An underwater vehicle that loses power must shed ballast and rise. This is the ballast. It hangs in the belly from a permanent magnet that holds 15 kN.

Datum: the magnet's axis.

- Shedding it must free at least 150 kg of lift in seawater.
- Its underside lies flush with the belly. The magnet's face is 85 mm above that, and a keeper disc with its rubber pad fills the last 25 mm. One M16 screw on the axis joins the keeper on.
- Rails leave 390 mm of width. Along the hull, 590 mm is free each way. Below, it lies in an opening of the 6 mm belly plate, 1,128 × 378 mm with 44 mm corners, centred on the axis.
- On deck two safety pins hold it as well, 480 mm fore and aft of the axis. Their shanks are 20 mm; their heads are 40 mm across and, with pull ring, need 30 mm of depth.
- It must fall freely and hang level.
- One per vehicle, 24 a year.

Lift per volume points to a dense, cheap solid: a slab of mild steel, flame cut and painted. The height left under keeper and pad is 85 - 25 = 60 mm, so the plan has to give the weight. At 1,120 × 370 mm, less its holes, it holds 24.7 litres: 194 kg in air and 168 kg in seawater. The magnet holds eight times that.

The width leaves 10 mm to each rail and the length 30 mm at each end. The belly's opening is closer: with 40 mm radii at the slab's corners, the gap is 4 mm all round. The safety pins have 2 mm of play round their shanks, which lets the slab's ends swing 2 × 560 / 480 = 2.3 mm as it is hung, so it stays clear of the edge and drops without catching. It is symmetrical about the magnet's axis, so it hangs level from one central M16 thread, 30 mm deep.

Each safety pin passes a 24 mm hole, 4 mm over its shank, so it pulls out easily even if the slab hangs a little off. Below, the hole widens to 44 mm for a depth of 30, which hides head and ring inside the belly's line.

The model, in FreeCAD:

```python
"""Drop weight. Hangs on its keeper. Two safety pins go up through it, and are pulled by their lanyards only once the vehicle is afloat."""

import FreeCAD as App
import Part
from FreeCAD import Vector

WEIGHT = (1120, 370, 60)
SAFETY_X = 480
SAFETY_D = 20
SAFETY_RECESS = (44, 30)
THREAD = {16: 2}  # pitch

UP, DOWN = Vector(0, 0, 1), Vector(0, 0, -1)


def drill_shape(place, way, d, depth):
    lead = 1 + d / 5
    bore = Part.makeCylinder(d / 2, lead + depth, place - way * lead, way)
    tip = Part.makeCone(d / 2, 0, 0.3 * d, place + way * depth, way)
    return bore.fuse(tip)


def tapped(place, way, m, depth):
    pitch = THREAD[m]
    lead = 1 + (m - pitch) / 5
    thread = Part.makeCylinder(m / 2, lead + depth, place - way * lead, way)
    return [drill_shape(place, way, m - pitch, depth + 2.5 * pitch), thread]


def level_plate(length, width, radius, top, t):
    plate = Part.makeBox(length, width, t, Vector(-length / 2, -width / 2, top - t))
    corners = [e for e in plate.Edges if e.BoundBox.ZLength > t / 2]
    return plate.makeFillet(radius, corners)


length, width, t = WEIGHT
mouths = [Vector(x, 0, -t) for x in (-SAFETY_X, SAFETY_X)]

holes = tapped(Vector(0, 0, 0), DOWN, 16, 30)
holes += [drill_shape(mouth, UP, SAFETY_D + 4, t + 1) for mouth in mouths]
holes += [drill_shape(mouth, UP, *SAFETY_RECESS) for mouth in mouths]

result = level_plate(length, width, 40, 0, t)
for hole in holes:
    result = result.cut(hole)
result = result.removeSplitter()

Part.show(result)
```
